A small gearmotor needs three equal reduction stages, and this one piece must serve as all of them. Each turns freely on a fixed steel pin of 1.5 mm. Neighbouring pins are 10.5 mm apart. Every stage slows by 3.2, and each next piece sits 4.5 mm further along the axis. The first is driven by a 10-tooth pinion on the motor's shaft: module 0.5, 20°, profile shift 0.3. The last drives a 39-tooth wheel, shift -0.3, with 4.5 mm of face, at 12.25 mm.

The first turns at 5,000 rpm. The last gives 0.075 N m at a stall and a third of that lastingly. Between the supports of a pin there is 8.4 mm. It is greased once at most and then closed up for life. At three per motor, that makes 30,000 a year.

A ratio of 3.2 at 10.5 mm with module 0.5 gives a wheel of 32 teeth and a pinion of 10. Ten teeth would be deeply undercut, so the pinion is shifted by +0.3 and the wheel by -0.3, which keeps the centres as they are.

The wheel is 3 mm wide and the pinion 5 mm, 8 mm in all. With a 4.5 mm step, the next wheel lies wholly on the pinion, and the last wheel finds its full 4.5 mm of face.

The last pinion is the weak point. At stall it carries 75/2.5 = 30 N, or about 30/(4.5 × 0.5 × 0.25) = 53 MPa; lastingly it is a third. Acetal bears that and runs well on steel. The bore is 1.7 mm, for free running.

A 1.5 mm recess in the wheel evens out the wall for injection moulding. The gate sits in a shallow well in the flat face, so that its stub can't rub.

The part in build123d (millimetres):

```python
"""Cluster gear."""

import math
from build123d import *

PRESSURE_ANGLE = 20
MOTOR_PINION = (0.5, 10, 0.3, 0.06)
CLUSTER_WHEEL = (0.5, 32, -0.3, 0.06)
WHEEL_W = 3
PINION_W = 5
GATE_AT = 2.6
GEAR_PIN_D = 1.5
LOW = (Align.CENTER, Align.CENTER, Align.MIN)
HIGH = (Align.CENTER, Align.CENTER, Align.MAX)


def polar(r, angle):
    return r * math.cos(math.radians(angle)), r * math.sin(math.radians(angle))


def gear_outline(module, teeth, shift, backlash, addendum=0.95):
    """Involute teeth, the first on the X axis."""
    alpha = math.radians(PRESSURE_ANGLE)
    pitch_r = module * teeth / 2
    base_r, tip_r, root_r = pitch_r * math.cos(alpha), pitch_r + module * (addendum + shift), pitch_r - module * (1.25 - shift)
    at_base = (module * (math.pi / 2 + 2 * shift * math.tan(alpha)) - backlash) / (2 * pitch_r) + math.tan(alpha) - alpha

    def half(r):
        roll = math.acos(min(1, base_r / r))
        return math.degrees(at_base - math.tan(roll) + roll)

    start_r = max(base_r, root_r)
    flank = (start_r, 0.55 * start_r + 0.45 * tip_r, tip_r)
    with BuildLine() as tooth:
        for side in (-1, 1):
            ThreePointArc(*[polar(r, side * half(r)) for r in flank])
            if root_r < start_r:
                Line(polar(root_r, side * half(root_r)), polar(start_r, side * half(start_r)))
        Line(polar(tip_r, -half(tip_r)), polar(tip_r, half(tip_r)))
        Line(polar(root_r, half(root_r)), polar(root_r, 360 / teeth - half(root_r)))
    with BuildSketch() as outline:
        add(Face(Wire([Rot(0, 0, 360 * n / teeth) * edge for n in range(teeth) for edge in tooth.edges()])))
    return outline.sketch


with BuildPart() as gear:
    extrude(gear_outline(*CLUSTER_WHEEL), amount=WHEEL_W)
    with Locations((0, 0, WHEEL_W)):
        Cylinder(CLUSTER_WHEEL[0] * (CLUSTER_WHEEL[1] / 2 - 4.2), WHEEL_W / 2, align=HIGH, mode=Mode.SUBTRACT)
    extrude(gear_outline(*MOTOR_PINION, addendum=0.8), amount=WHEEL_W + PINION_W)
    with Locations((GATE_AT, 0, 0)):  # a well for the gate's vestige
        Cylinder(1.2, 0.4, align=LOW, mode=Mode.SUBTRACT)
    Hole(GEAR_PIN_D / 2 + 0.1)

result = gear.part
```
